- One sheet of a motor's stator: twelve equal packs, each with one wound tooth, close into a ring.
- Datum: motor axis, with the tooth along +y.
- Ring: outside 76.10 to 76.14 mm, gripped by a housing with a bore of 75.97 to 76.00 mm; packs 51 mm long.
- Rotor: eight poles, 38.5 mm across, needing 0.5 mm of running gap. Field at 333 Hz.
- Coil: 39 turns of 0.9 mm wire, wound on the single tooth between radii 21.9 and 32.4 mm.
- End insulator: a peg 3.2 × 1.6 mm on the tooth's middle line at radius 35.4 mm, with 0.25 mm of play.
- The packs are welded together along their outer joints, and no weld may stand above the rim.
- Sheets must hold together as a pack before winding. A separate sheet ends each pack.
- About 12.1 million a year.

At 12 million a year the sheet must leave the die finished, pack and all. It is stamped from 0.5 mm M400-50A. Thinner sheet would lose less at 333 Hz, but would need more strokes.

Three half-sheared pegs, 1.5 mm across and 0.25 mm high, lock each sheet into the next. A round tongue on one side and a groove on the other register neighbouring segments.

The tooth is 5.5 mm wide. Its flux splits both ways into the yoke, so the yoke needs at least 2.75 mm. It has 3.3 mm at the joints, under the weld groove. Between the insulator's peg slot and the winding slot's corner the path narrows to 2.4 mm, a short pinch that I accept.

The bore is 39.5 mm for the 0.5 mm gap. The shoes leave 2 mm between them, which is enough because the wire never has to pass through. A 0.6 mm groove over each joint keeps the weld below the rim.

CAD program (build123d, mm):

```python
"""Stator lamination."""

import math
from build123d import *

STATOR_BORE = 76
TEETH = 12
SHEET_T = 0.5
STATOR_D, STATOR_HOLE = STATOR_BORE + 0.1, 39.5  # shrunk in, and drawn at its least: the bands make it 0.10 to 0.17 tight, which grips with the housing at 135 C
TOOTH_W, SLOT_MOUTH, SHOE_LIP, SHOE_ROOT, SLOT_FLOOR, SLOT_CORNER = 5.5, 2, 20.7, 21.6, 33, 0.6
TONGUE_AT, TONGUE_R, TONGUE_PLAY = 35.7, 0.9, 0.04  # joints of the segments
SEAM_W, SEAM_DEPTH = 2, 0.6  # the groove over each joint keeps the weld below the rim
LOCKS, LOCK_D, LOCK_H = [(-5, 35), (5, 35), (0, 25)], 1.5, 0.25  # half-sheared pegs lock each sheet into the next, in the die
PEG_AT = 35.4
PEG_L = 3.2
PEG_W = 1.6
PEG_PLAY = 0.25
UP = (Align.CENTER, Align.CENTER, Align.MIN)


def polar(radius, degrees):
    return radius * math.cos(math.radians(degrees)), radius * math.sin(math.radians(degrees))


def turn(point, degrees):
    """A corner (x, y) or (x, y, radius), turned about the origin."""
    cos, sin = polar(1, degrees)
    return (point[0] * cos - point[1] * sin, point[0] * sin + point[1] * cos, *point[2:])


def both_sides(right):
    """The corners of a right half, followed by their mirror images."""
    return [*right, *[(-x, *rest) for x, *rest in reversed(right)]]


def blend(before, corner, after, radius):
    """Start, middle and end of the arc that rounds a corner."""
    back, on = (before - corner).normalized(), (after - corner).normalized()
    half = math.acos(back.dot(on)) / 2
    reach = radius / math.tan(half)
    return corner + back * reach, corner + (back + on).normalized() * (radius / math.sin(half) - radius), corner + on * reach


def outline(corners, plane=Plane.XY):
    """The face within corners (x, y) or (x, y, radius)."""
    if sum(a[0] * b[1] - a[1] * b[0] for a, b in zip(corners, [*corners[1:], corners[0]])) < 0:
        corners = corners[::-1]
    spots = [Vector(*corner[:2]) for corner in corners]
    bends = [blend(spots[k - 1], spot, spots[(k + 1) % len(spots)], corners[k][2]) if corners[k][2:] else (spot, spot) for k, spot in enumerate(spots)]
    with BuildSketch() as flat:
        with BuildLine():
            for bend, following in zip(bends, bends[1:] + bends[:1]):
                if len(bend) == 3:
                    ThreePointArc(*bend)
                Line(bend[-1], following[0])
        make_face()
    face = flat.sketch.face()
    return plane * (face if face.normal_at().Z > 0 else -face)


HALF_PITCH = 180 / TEETH


def slot_corners():
    """The slot to the right of the upper tooth, from the bore round to the bore."""
    half = TOOTH_W / 2
    flank = [(-SLOT_MOUTH / 2, STATOR_HOLE / 2 - 1), (-SLOT_MOUTH / 2, SHOE_LIP), turn((half, SHOE_ROOT), HALF_PITCH), turn((half, SLOT_FLOOR, SLOT_CORNER), HALF_PITCH)]
    corners = [*flank, (0, SLOT_FLOOR / polar(1, HALF_PITCH)[0]), *[(-x, *rest) for x, *rest in reversed(flank)]]
    return [turn(corner, -HALF_PITCH) for corner in corners]


def seam_corners():
    """The weld's groove, as it would lie on +y."""
    return both_sides([(SEAM_W / 4, STATOR_D / 2 - SEAM_DEPTH), (3 * SEAM_W / 4, STATOR_D / 2 + SEAM_DEPTH)])


def segment_face():
    """A T-shaped segment, with a tongue on its left and a groove on its right."""
    with BuildSketch() as flat:
        Circle(STATOR_D / 2)
        Circle(STATOR_HOLE / 2, mode=Mode.SUBTRACT)
        add(outline([(0, 0), polar(STATOR_D, 90 - HALF_PITCH), polar(STATOR_D, 90 + HALF_PITCH)]), mode=Mode.INTERSECT)
        with PolarLocations(0, 2, 0, 4 * HALF_PITCH):
            add(outline(slot_corners()), mode=Mode.SUBTRACT)
        with PolarLocations(0, 2, -HALF_PITCH, 4 * HALF_PITCH):
            add(outline(seam_corners()), mode=Mode.SUBTRACT)
        with Locations(polar(TONGUE_AT, 90 + HALF_PITCH)):
            Circle(TONGUE_R)
        with Locations(polar(TONGUE_AT, 90 - HALF_PITCH)):
            Circle(TONGUE_R + TONGUE_PLAY, mode=Mode.SUBTRACT)
        with Locations((0, PEG_AT)):
            SlotOverall(PEG_L + PEG_PLAY, PEG_W + PEG_PLAY, mode=Mode.SUBTRACT)
    return flat.sketch.face()


with BuildPart() as lamination:
    extrude(segment_face(), SHEET_T, dir=(0, 0, 1))
    with Locations(*LOCKS):
        Cylinder(LOCK_D / 2, LOCK_H, align=UP, mode=Mode.SUBTRACT)
    with Locations(*[(x, y, SHEET_T) for x, y in LOCKS]):
        Cylinder(LOCK_D / 2, LOCK_H, align=UP)

result = lamination.part
```
